Needed: the member that carries a drone's motor pod on the outboard part of its arm, 240 a year. Stations are measured inward from the rotor's axis.

The pod grips it in a slit clamp of 25.1 mm bore, from station 49, where the bore ends, to 85. The arm's hinge takes it in a bonded socket of 25.2 mm bore, from its mouth at 226 to its floor at 266. Both neighbours have a 3.3 mm rivet hole on top, the pod at 66 and the hinge at 234.

The motor's leads lie inside in two loose turns, 21.5 mm across, and must be free to slide.

The rotor lifts with up to 162 N. Farm workshops should be able to make a spare with a saw and a drill. Outdoors, with fertiliser dust.

The two seats ask for 25 mm outside, and the coiled leads for more than 21.5 mm inside. A tube with a 1 mm wall leaves them 23 mm.

Bending is greatest where the tube enters the hinge: 162 N x 226 mm = 36.6 N m. Over a section modulus of 435 mm³ that is 84 MPa. The rivet hole just inside the socket lies on the most stressed side; if the hinge helped nothing, a threefold peak there would reach about 260 MPa. 7075-T6 stands that with room to spare, so it is the alloy I take.

The piece is sawn to 217 mm, so that it fills the span from the pod's stop to the socket's floor. Two 3.3 mm holes are drilled through the top wall only, 32 and 200 mm from the hinge's end, in one jig so that they line up. The burrs inside, at both ends and both holes, are then scraped off, or they would cut into the leads that slide there. It weighs about 46 g and is anodised against the dust.

The part in build123d (millimetres):

```python
"""Outer tube. z runs outward from the end in the hinge, at station 266; the top lies toward -x."""

from build123d import *

TUBE_D, TUBE_WALL = 25, 1
FOLD_AT = 283
SOCKET_DEPTH = 40
OUTER_HINGE_L = 57
RIVET_HOLE = 3.3
RIVET_BACK = 8
OUTER_TUBE = (49, FOLD_AT - OUTER_HINGE_L + SOCKET_DEPTH)
POD_RIVET_AT = 66
DOWN = (0, 0, -1)
LEFT = (-1, 0, 0)
ON_FLOOR = (Align.CENTER, Align.CENTER, Align.MIN)


def holes(diameter, depth, places, way=DOWN):
    with Locations(*[Plane(place, z_dir=way) for place in places]):
        Cylinder(diameter / 2, depth, align=ON_FLOOR, mode=Mode.SUBTRACT)


OUTER_TUBE_RIVETS = [SOCKET_DEPTH - RIVET_BACK, OUTER_TUBE[1] - POD_RIVET_AT]
stations = OUTER_TUBE
rivets = OUTER_TUBE_RIVETS

with BuildPart() as tube:
    Cylinder(TUBE_D / 2, stations[1] - stations[0], align=ON_FLOOR)
    Hole(TUBE_D / 2 - TUBE_WALL)
    holes(RIVET_HOLE, TUBE_D, [(0, 0, z) for z in rivets], LEFT)

result = tube.part
```
